Turning a knob on a hand pump must open or shut a 2 mm return hole that holds oil at 104 MPa, by moving a 4 mm ball. This piece joins knob and ball; 3,000 are made a year. Distances run outwards from the centre of the shut ball. An 8 mm bore reaches to 8.3, and a 4 mm return drilling crosses it from 0.3 to 4.3. An M10 x 1 thread follows, from 9.9 to the body's skin at 21.3. An O-ring of 5.5 x 1.5 must keep the oil in. The knob's hub has an 8 mm bore, starts at 26 and is pinned with a 3 mm pin at 29. A stop screw stands parallel, 11.5 off the axis, with a 5 mm shoulder and a 9 mm head whose underside lies at 26.8. It must keep the user from unscrewing the piece.

The oil pushes the ball with 327 N. An M10 x 1 thread locks itself against that and lifts 1 mm a turn, so it can stay where the user leaves it. I turn the stem from 42CrMo4 bar and blacken it.

The ball is pressed into a 3.97 mm pocket. The rim reaches 0.8 mm past its centre, so the ball comes away with the stem. The O-ring's groove starts at 4.6, beyond the return drilling, and sees only reservoir pressure. It is 5.5 across, which squeezes the 1.5 mm cord to 1.25.

A 17 mm flange from 23 to 26 reaches 1.5 mm under the stop screw's head and clears its shoulder by 0.5. It meets the head after 0.77 mm, about three quarters of a turn. Outside the flange, a 7.95 mm shaft carries the knob and has the 3 mm cross hole.

The model, in FreeCAD:

```python
"""Release stem. The centre of the ball in its tip is the origin; the flange meets the stop screw's head."""

import FreeCAD as App
import Part
from FreeCAD import Vector

PLAY = 0.05  # of the shaft in the knob's bore, off the shaft
VALVE_THREAD = 10
BALL_D = 4
GLAND_D = 8
STEM_TIP_D, STEM_TIP, STEM_THREAD, STEM_L, STEM_D = 6, (-0.8, 3.6), (11, 21.5), 35.5, 8  # from the ball's centre
STEM_SEAL_D = 5.5
STEM_SEAL_AT = 4.6
STEM_SEAL_W = 2
BALL_GRIP = 0.03
STEM_RELIEF_D, STEM_FLANGE_D, STEM_FLANGE = 8.4, 17, (23, 26)
KNOB_PIN_AT = 3
CROSS_D = 3

(tip, land), (start, end), (under, over), d = STEM_TIP, STEM_THREAD, STEM_FLANGE, GLAND_D - 0.1

# (diameter, place along the axis)
steps = [
    (0, tip), (STEM_TIP_D, tip), (STEM_TIP_D, land - 1), (d, land),
    (d, STEM_SEAL_AT), (STEM_SEAL_D, STEM_SEAL_AT),
    (STEM_SEAL_D, STEM_SEAL_AT + STEM_SEAL_W), (d, STEM_SEAL_AT + STEM_SEAL_W),
    (d, start - 1), (VALVE_THREAD, start), (VALVE_THREAD, end),
    (STEM_RELIEF_D, end), (STEM_RELIEF_D, under), (STEM_FLANGE_D, under), (STEM_FLANGE_D, over),
    (STEM_D - PLAY, over), (STEM_D - PLAY, STEM_L - 0.5), (STEM_D - 1, STEM_L), (0, STEM_L),
]

points = [Vector(diameter / 2, 0, at) for diameter, at in steps]
profile = Part.Face(Part.makePolygon(points + points[:1]))
stem = profile.revolve(Vector(0, 0, 0), Vector(0, 0, 1), 360)

# ball pocket in the tip
pocket = Part.makeCylinder((BALL_D - BALL_GRIP) / 2, BALL_D / 2 - tip, Vector(0, 0, tip))

# cross hole for the knob's pin
cross_hole = Part.makeCylinder(
    CROSS_D / 2, 2 * STEM_D, Vector(-STEM_D, 0, over + KNOB_PIN_AT), Vector(1, 0, 0)
)

result = stem.cut(pocket).cut(cross_hole)
Part.show(result)
```
